A boxed video transmitter, up to 32.5 × 30.5 × 14.5 mm and 0.4 N, needs a protected place behind a quadcopter's flight electronics, at up to 8 g. It has M2 holes on a 20 or 25.5 mm square. From the frame's centre, two 6 mm standoffs stand 26.5 mm back and 37 mm apart, on a clamp plate that ends 40.5 mm back; two more stand 86.5 mm back and 20 mm apart. The top plate is 18 mm above the clamp. At the rear pair an antenna holder reaches 16.6 mm above the clamp's top, and two nuts, 1.5 mm high, stand on the clamp 35.5 mm back and 10 mm either side. Propellers sweep to 27 mm from the centre line. Leads enter in front and leave behind. 300 a year, stored at up to 60 °C.

An open frame protects the box and lets air through, so the cage has large side windows and ribs in place of a full floor and roof. It is printed in PETG on its roof, with supports for the sills, floor rib and lugs.

The room is 37.5 × 37 × 15 mm, and the transmitter goes in by a 32.5 mm wide rear window. It must be fitted before the cage goes onto the frame, where the rear standoffs and the antenna holder block the window. Four lugs, 5.4 mm wide and 1.6 mm thick, have holes for both M2 squares. Each carries 0.8 N at most 12 mm from its root: 0.8 × 12 / 2.3 = 4 MPa.

The cage's body is 42 mm wide, 6 mm inside the propellers' sweep. The front mouth and the floor behind it are open to the bottom, which clears the nuts. Eyes slide over all four standoffs; the front ones have flats that grip. At 18.05 mm high, the cage is drawn 0.05 mm over the standoffs, for the top plate to clamp it. A printed height varies by 0.1 mm or more, so a low cage isn't clamped: the plate then only keeps it from rising, and the flats hold it.

The part in build123d (millimetres):

```python
"""Video cage. Slides down the standoffs at x = 26.5 (REAR_POST) and 86.5 (TAIL_POST), and rests on the clamp and the antenna holder.

x runs back from the frame's centre; z = 0 is the cage's floor, on the clamp's top.
"""

from build123d import *

ARM_T = 5.0
CLAMP_T = 2.0
LONG_POST = 25.0
SHORT_POST = LONG_POST - ARM_T - CLAMP_T  # stands on the arm clamp, so the top plate lies level
M2_HOLE = 2.2
LEAD_IN = 0.3  # chamfer at the mouth of a bore
PINCH = 0.05  # the cage is drawn so much over the standoffs, for the top plate to clamp it
ROOT_OUTER = (26.5, 18.5)
TAIL_POST = (86.5, 10.0)
REAR_POST = ROOT_OUTER
POST_D = 6.0
SLEEVE_D, SLEEVE_BORE = 8.8, POST_D + 0.3
SLEEVE_FLATS, SLEEVE_FLAT_H, SLEEVE_RAMP = POST_D - 0.1, 3.0, 0.8  # two flats in a bore spring it oval on the standoff
CAGE_FRONT, CAGE_BACK, CAGE_HALF_W, CAGE_WALL, CAGE_R = 31.5, 74.0, 21.0, 2.5, 4.0
CAGE_H = SHORT_POST + PINCH
CAGE_FLOOR, CAGE_ROOM = 1.6, 15.0  # takes transmitters up to 32.5 x 30.5 x 14.5 (DJI O3), which go in by the rear window
CAGE_ROOF = CAGE_H - CAGE_FLOOR - CAGE_ROOM
CAGE_UNIT_X, CAGE_SQUARES, CAGE_LUG_W = 54.5, (20.0, 25.5), 5.4
CAGE_SILL, CAGE_RAIL, CAGE_POST = 3.6, 4.0, 6.0
CAGE_MOUTH, CAGE_REAR_WINDOW = 30.0, 32.5
CAGE_RIB_X, CAGE_RIB_W = 51.0, 4.0
CAGE_BRIDGE_X, CAGE_DECK_X, CAGE_STEP_X = 29.0, 66.5, 79.0
CAGE_EYE_H, CAGE_DECK_T, CAGE_NECK = 5.0, 2.4, 6.0
CAGE_DECK_HALF = [(CAGE_DECK_X, 0, 0), (CAGE_DECK_X, CAGE_HALF_W, 0), (CAGE_BACK - CAGE_R, CAGE_HALF_W, 0), (88, 14, 0), (86.5, 9, 0),
                  (CAGE_BACK, 9, 3), (CAGE_BACK, 0, 0)]


def both(point):
    """A point of the right-hand side and its twin on the left."""
    return [(point[0], side * point[1]) for side in (1, -1)]


def whole(half):
    """The corners of an outline that is symmetric about the x axis."""
    corners = half + [(x, -y, r) for x, y, r in reversed(half) if y]
    return [(x, y, r) for x, y, r in corners if y or r]


def outline(corners):
    """A sketch through the corners (x, y, radius)."""
    with BuildSketch() as sketch:
        with BuildLine():
            FilletPolyline(*[corner[:2] for corner in corners], radius=[corner[2] for corner in corners], close=True)
        make_face()
    return sketch.sketch


def square_holes(x, side, turn):
    """The four holes of a square mounting pattern on the centre line."""
    corners = [Vector(side / 2, side / 2).rotate(Axis.Z, turn + 90 * k) for k in range(4)]
    return [(x + corner.X, corner.Y) for corner in corners]


def sleeve_bores(spots, bottom, top, flats=True):
    """Bores that are pushed down the standoffs, with a lead-in at the lower end and ramps onto the flats above it."""
    wall, flat = SLEEVE_BORE / 2, SLEEVE_FLATS / 2
    with BuildPart() as bore:
        Cylinder(wall, top - bottom, align=(Align.CENTER, Align.CENTER, Align.MIN))
        if flats:
            with BuildSketch(Plane.XZ):
                Polygon((wall, LEAD_IN), (wall, SLEEVE_FLAT_H), (flat, SLEEVE_FLAT_H), (flat, LEAD_IN + SLEEVE_RAMP), align=None)
                mirror(about=Plane.YZ)
            extrude(amount=wall, both=True, mode=Mode.SUBTRACT)
        Cone(wall + LEAD_IN, wall, LEAD_IN, align=(Align.CENTER, Align.CENTER, Align.MIN))
    return [Location((x, y, bottom)) * bore.part for x, y in spots]


high, ceiling, inner = CAGE_H, CAGE_H - CAGE_ROOF, CAGE_HALF_W - CAGE_WALL
front, back = CAGE_FRONT + CAGE_WALL, CAGE_BACK - CAGE_WALL
rib = (CAGE_RIB_X - CAGE_RIB_W / 2, CAGE_RIB_X + CAGE_RIB_W / 2)
eye = SLEEVE_D / 2
openings = [  # x from, x to, width, z from, z to
    (front, back, 2 * inner, CAGE_FLOOR, ceiling),  # the room for the transmitter
    (front, CAGE_BACK - CAGE_POST, 2 * CAGE_HALF_W, CAGE_SILL, high - CAGE_RAIL),  # sides
    (CAGE_FRONT, front, CAGE_MOUTH, 0, ceiling),  # mouth, for the leads from the flight stack
    (back, CAGE_STEP_X, CAGE_REAR_WINDOW, CAGE_FLOOR, ceiling),  # the way in, between the deck's flanks
    (CAGE_STEP_X, TAIL_POST[0] + SLEEVE_D, 2 * CAGE_HALF_W, CAGE_FLOOR, ceiling),  # and under its eyes
    (front, rib[0], 2 * inner, 0, high),  # floor and roof, before the ribs
    (rib[1], back, 2 * inner, 0, CAGE_FLOOR),
    (rib[1], CAGE_DECK_X, 2 * inner, ceiling, high),
]
with BuildPart() as cage:
    extrude(outline(whole([(CAGE_FRONT, CAGE_HALF_W, 1), (CAGE_BACK, CAGE_HALF_W, CAGE_R)])), high)
    with BuildSketch(Plane.XY.offset(high)):
        add(outline(whole(CAGE_DECK_HALF)))
        with Locations(*both(TAIL_POST)):
            Circle(eye)
    extrude(amount=-CAGE_DECK_T)
    with BuildSketch(Plane.XY.offset(high)):
        with Locations(*both(REAR_POST)):
            Circle(eye)
        with Locations(*both((REAR_POST[0], CAGE_HALF_W - CAGE_NECK / 2))):
            Rectangle(front - REAR_POST[0], CAGE_NECK, align=(Align.MIN, Align.CENTER))
    extrude(amount=-CAGE_EYE_H)
    with Locations((CAGE_BRIDGE_X, 0, high)):
        Box(front - CAGE_BRIDGE_X, 2 * inner, CAGE_ROOF, align=(Align.MIN, Align.CENTER, Align.MAX))
    for x0, x1, width, z0, z1 in openings:
        with Locations((x0, 0, z0)):
            Box(x1 - x0, width, z1 - z0, align=(Align.MIN, Align.CENTER, Align.MIN), mode=Mode.SUBTRACT)
    with BuildSketch():
        for near, far in zip(square_holes(CAGE_UNIT_X, CAGE_SQUARES[0], 0), square_holes(CAGE_UNIT_X, 2 * inner, 0)):
            SlotCenterPoint(far, near, CAGE_LUG_W)
        with Locations((front, 0)):
            Rectangle(back - front, 2 * inner, align=(Align.MIN, Align.CENTER), mode=Mode.INTERSECT)
        with Locations(*[spot for side in CAGE_SQUARES for spot in square_holes(CAGE_UNIT_X, side, 0)]):
            Circle(M2_HOLE / 2, mode=Mode.SUBTRACT)
    extrude(amount=CAGE_FLOOR)
    add(sleeve_bores(both(REAR_POST), high - CAGE_EYE_H, high), mode=Mode.SUBTRACT)
    add(sleeve_bores(both(TAIL_POST), ceiling, high, flats=False), mode=Mode.SUBTRACT)

result = cage.part
```
